- Joins a hydraulic ram's rod eye to the lever that swings a subsea arm.
- Measured from the middle of the eye: the eye is 30 mm wide and grips the pin in a 25 mm bore over its middle 25 mm. On either side the lever has a lug from 30 to 63 mm out, with a PTFE-lined bush of 25 mm bore from 30.5 to 55.5 mm.
- The pin stays with the eye and turns in the bushes by about 120 degrees.
- Two M6 set screws in the eye, 6.5 mm either side of its middle, press on the pin square to the rod. Nothing else holds it.
- The ram pushes with 41 kN, and with 51 kN if its safety valve opens.
- It must not stand out of the lugs, and has to slide in from one end.
- Works wet, in the sea. The eye is titanium and carries a zinc anode, which guards the pin. Yearly need: 60.

Bending governs. Each bush takes 20.3 kN at 43 mm from the middle, and the eye spreads its load over 25 mm, so the moment is 20.3 kN x (43 - 6.25) mm = 0.75 kNm. In a 25 mm pin that is about 490 MPa, and 610 at the safety valve's limit, too much for an annealed stainless. I use 420 stainless, turned from bar, hardened and tempered to 30 to 34 HRC, ground and nickel-plated. In the sea this steel pits wherever the nickel is porous or worn, so it relies on the eye's anode. The zinc also sets hydrogen free on the bare steel, which could crack a harder pin under this load; at 30 HRC it still yields only above 700 MPa.

The pin is 114 mm long. It covers both bushes with 1.5 mm to spare and ends 6 mm inside the lugs. Having no head, it slides in from either end, and both ends are chamfered.

A flat is milled at mid-length, 11 mm from the axis and 20 mm long. The two screws span 19 mm, so they stop the pin from turning and from creeping sideways. The flat faces square to the rod, near the neutral axis of the bending, and costs little strength.

The model, in CadQuery:

```python
"""Long eye pin."""

import cadquery as cq

JOINT_PIN = 25
PIN_PLAY = 0.08
EYE_BUSH = 25
SCREW_FLAT = (11, 20)
CLEVIS = 60

length = CLEVIS + 2 * EYE_BUSH + 4

d = JOINT_PIN - PIN_PLAY
pin = cq.Workplane("XY").cylinder(length, d / 2).faces("<Z or >Z").edges().chamfer(1)
flat = cq.Workplane("XY", origin=(SCREW_FLAT[0], 0, 0)).box(
    JOINT_PIN - SCREW_FLAT[0], 2 * JOINT_PIN, SCREW_FLAT[1], centered=(False, True, True)
)

result = pin.cut(flat)
```
